- Job: pressure shell of a three-way valve. It holds a 54 mm ball and carries the air drive on top.
- Datum: ball centre, stem axis upwards.
- Left and right port ends: thread M50 x 1.5, shoulder 41 mm out. Front port end: M60 x 1.5, shoulder 36 mm out. Under each shoulder lies a gasket 2 mm wide and 1 mm high. The side port ends have 41 mm noses that reach in to 21 mm.
- Ball and stem (57 mm long) enter from the front.
- Rear seat: 38 mm across from 21 to 25.6 mm, its O-ring within 35 mm down to 27 mm.
- Stem: 16 mm; its 24 mm collar and washer bear at height 31. Packing, 21 mm across, starts at 42.5. A nut 22 mm across flats sits at 57 to 63 and needs a box spanner.
- Top at height 65: ISO 5211 F05, M6 bolts on 50 mm, recess 35 x 3 mm.
- 40 bar, tested at 60; -10 to 120 °C; a stem leak must show.
- 5,000 a year.

Three branches, a neck and a pad in one pressure-tight piece suit investment casting in 316. The chamber is cast in, with 0.7 mm stock where seats, threads and faces are machined.

The front thread's core is 58.4 mm, so the 54 mm ball and the 57 mm stem pass. The side bores narrow to 41.6 mm around the port ends' noses. Under each shoulder a gasket recess is followed by a short plain bore, 0.1 mm wider than the port end, which keeps the gasket out of the thread.

The thinnest pressed wall is 2 mm, between the front recess (64 mm) and the outside (68 mm). At 60 bar it sees 6 x 32 / 2 = 96 MPa, of 205 yield.

The neck is 31 mm across, which leaves 5 mm around the packing. Above that a 32 mm well gives the nut its spanner room. A 3 mm hole drains the well to the rear and shows a leak.

The part in CadQuery (millimetres):

```python
"""Valve body."""

import math
import cadquery as cq

STOCK = 0.7
MOUTH, LEAD = 0.3, 0.5  # chamfers where the rear seat, stem and packing enter
BALL_D, FLOW_D = 54, 25  # ball size
SEAT_D = 38
SEAT_SPIGOT = 29.6
SEAT_SEAL_D = 35
POCKET_AT, POCKET_STEP, POCKET_FLOOR = 21, 25.6, 27  # the pockets house the whole seat
THROAT_D = 41.6
THROAT_AT = 25
PORT_AT = 57
SIDE = (60, 41, 3, 50, 29)
MIDDLE = (68, 36, 5, 60, 25.5)  # larger, to let ball and stem in
JOINT_PITCH = 1.5
JOINT_DEPTH = 0.8
GASKET_W, GASKET_T, LAND_L = 2, 1, 1.5  # the gasket's recess, which a plain land under each collar shuts
CHAMBER_END = 12
BACK, BACK_R, BLEND = 31, 8, 2
BACK_BOSS_D, BACK_BOSS_H = 46, 2.5  # wall behind the blind seat
NECK_D, FLARE_D, FLARE_Z = 31, 36, 48
LUG_W, LUG_OUT, LUG_Z, LUG_R = 13, 19, 45, 1
PAD_Z, PAD_W, PAD_T, PAD_R = 65, 50, 6, 7
F05 = 50
F05_RECESS = 35
RECESS_DEPTH = 3
CLEAR_M6 = 6.5
STEM_D = 16
SPOT_D = 24.2
SPOT_Z = 31
PACKING_D = 21
PACKING_Z = 42.5
WELL_D = 32
WELL_Z = 52.5
WEEP_D, WEEP_Z = 3, 54.1  # drains the well and shows a leak at the stem
PLAY = 0.1
SHY = 0.5


def turned(*corners):
    """A solid of revolution about Z through (diameter, z) or (diameter, z, fillet radius)."""
    points = [(d / 2, z) for d, z, *_ in corners]
    section = cq.Sketch().polygon([*points, points[0]])
    for d, z, r in (c for c in corners if len(c) == 3):
        section = section.vertices(cq.selectors.NearestToPointSelector((d / 2, z, 0))).fillet(r).reset()
    return cq.Workplane("XZ").placeSketch(section).revolve(360, (0, 0, 0), (0, 1, 0))


# turns of the Z axis, as arguments of rotate
LEFT = ((0, 0, 0), (0, 1, 0), -90)
RIGHT = ((0, 0, 0), (0, 1, 0), 90)
FRONT = ((0, 0, 0), (1, 0, 0), 90)
REAR = ((0, 0, 0), (1, 0, 0), -90)
POCKET = [(SEAT_D + 2 * MOUTH, POCKET_AT), (SEAT_D, POCKET_AT + LEAD), (SEAT_D, POCKET_STEP), (SEAT_SEAL_D, POCKET_STEP), (SEAT_SEAL_D, POCKET_FLOOR)]


def joint_core(branch):
    return branch[3] - 2 * JOINT_DEPTH


def branch_bore(branch):
    """Gasket recess, seat of the land and mouth of the joint thread in one branch of the valve body."""
    _, face, _, thread, _ = branch
    recess = thread + 2 * GASKET_W
    return [(recess, face), (recess, face - GASKET_T), (thread + PLAY, face - GASKET_T), (thread + PLAY, face - LAND_L - SHY)]


def chamber_core():
    d, pocket, floor = joint_core(MIDDLE) - 2 * STOCK, SEAT_D - 2 * STOCK, -BALL_D / 2 - 1
    return turned((0, PORT_AT), (d, PORT_AT), (d, -POCKET_AT, 3), (pocket, -POCKET_AT), (pocket, STOCK - POCKET_STEP, 1),
                  (SEAT_SPIGOT, STOCK - POCKET_STEP), (FLOW_D - 3, floor, 1), (0, floor)).rotate(*FRONT)


def lug():
    return (
        cq.Workplane("YZ", origin=(-LUG_W / 2, 0, 0))
        .polyline([(0, LUG_Z), (0, PAD_Z), (-LUG_OUT, PAD_Z), (-LUG_OUT, LUG_Z + 4), (-NECK_D / 2 - 1, LUG_Z)])
        .close()
        .extrude(LUG_W)
        .edges()
        .fillet(LUG_R)
    )


def valve_casting():
    core, throat, step = joint_core(SIDE) - 2 * STOCK, THROAT_D - 2 * STOCK, THROAT_AT + STOCK
    casting = turned((0, -BACK - BACK_BOSS_H), (BACK_BOSS_D - 2 * BACK_BOSS_H, -BACK - BACK_BOSS_H, BLEND), (BACK_BOSS_D, -BACK, BLEND),
                     (MIDDLE[0], -BACK, BACK_R), (MIDDLE[0], MIDDLE[1] + STOCK), (0, MIDDLE[1] + STOCK)).rotate(*FRONT)
    run = cq.Workplane("XY").cylinder(2 * (SIDE[1] + STOCK), SIDE[0] / 2).rotate(*RIGHT)
    casting = casting.union(run).edges("%BSPLINE").fillet(BLEND)

    neck = turned((0, 0), (NECK_D, 0), (NECK_D, FLARE_Z), (FLARE_D, FLARE_Z + 3), (FLARE_D, PAD_Z), (0, PAD_Z))
    casting = (
        casting.union(neck)
        .edges("%BSPLINE")
        .filter(lambda e: abs(math.hypot(e.positionAt(0.5).x, e.positionAt(0.5).y) - NECK_D / 2) < 0.01)
        .fillet(BLEND)
    )

    pad = (
        cq.Workplane("XY", origin=(0, 0, PAD_Z - PAD_T))
        .rect(PAD_W, PAD_W)
        .extrude(PAD_T + STOCK)
        .edges("|Z")
        .fillet(PAD_R)
    )
    casting = (
        casting.union(pad)
        .faces("|Z")
        .faces("<Z")
        .edges(cq.selectors.RadiusNthSelector(-1))
        .fillet(0.8)
    )

    ports = turned((0, -PORT_AT), (core, -PORT_AT), (core, -step, 1), (throat, -step),
                   (throat, step), (core, step, 1), (core, PORT_AT), (0, PORT_AT)).rotate(*RIGHT)
    return casting.union(lug()).cut(chamber_core()).cut(ports)


body = valve_casting()
for way, branch, floor in ((LEFT, SIDE, THROAT_AT), (RIGHT, SIDE, THROAT_AT), (FRONT, MIDDLE, -CHAMBER_END)):
    (outside, face, _, thread, inner), core = branch, joint_core(branch)
    body = body.cut(cq.Workplane("XY", origin=(0, 0, face)).circle(outside).extrude(5).rotate(*way))
    body = body.cut(turned((0, face), *branch_bore(branch), (thread, face - LAND_L - SHY), (thread, inner - JOINT_PITCH),
                           (core, inner - JOINT_PITCH), (core, floor), (0, floor)).rotate(*way))
body = body.cut(cq.Workplane("XY").cylinder(2 * PORT_AT, THROAT_D / 2).rotate(*RIGHT))
body = body.cut(turned((0, POCKET_AT), *POCKET, (0, POCKET_FLOOR)).rotate(*REAR))

# stem bore, packing, well and recess, with the top of the pad faced off
body = body.cut(turned(
    (0, 0), (STEM_D, 0), (STEM_D, PACKING_Z), (PACKING_D, PACKING_Z),
    (PACKING_D, WELL_Z - LEAD / math.tan(math.radians(30))), (PACKING_D + 2 * LEAD, WELL_Z),  # lead-in for the packing
    (WELL_D, WELL_Z), (WELL_D, PAD_Z - RECESS_DEPTH), (F05_RECESS, PAD_Z - RECESS_DEPTH), (F05_RECESS, PAD_Z),
    (2 * PAD_W, PAD_Z), (2 * PAD_W, PAD_Z + PAD_T), (0, PAD_Z + PAD_T),
))
body = body.cut(cq.Workplane("XZ", origin=(0, 0, WEEP_Z)).circle(WEEP_D / 2).extrude(-FLARE_D))
body = body.cut(turned((0, 0), (SPOT_D, 0), (SPOT_D, SPOT_Z), (STEM_D + 2 * LEAD, SPOT_Z), (0, SPOT_Z + STEM_D / 2 + LEAD)))
body = (
    body.faces(">Z")
    .workplane(origin=(0, 0, PAD_Z))
    .polarArray(F05 / 2, 45, 360, 4)
    .hole(CLEAR_M6, PAD_T)
)

result = body
```
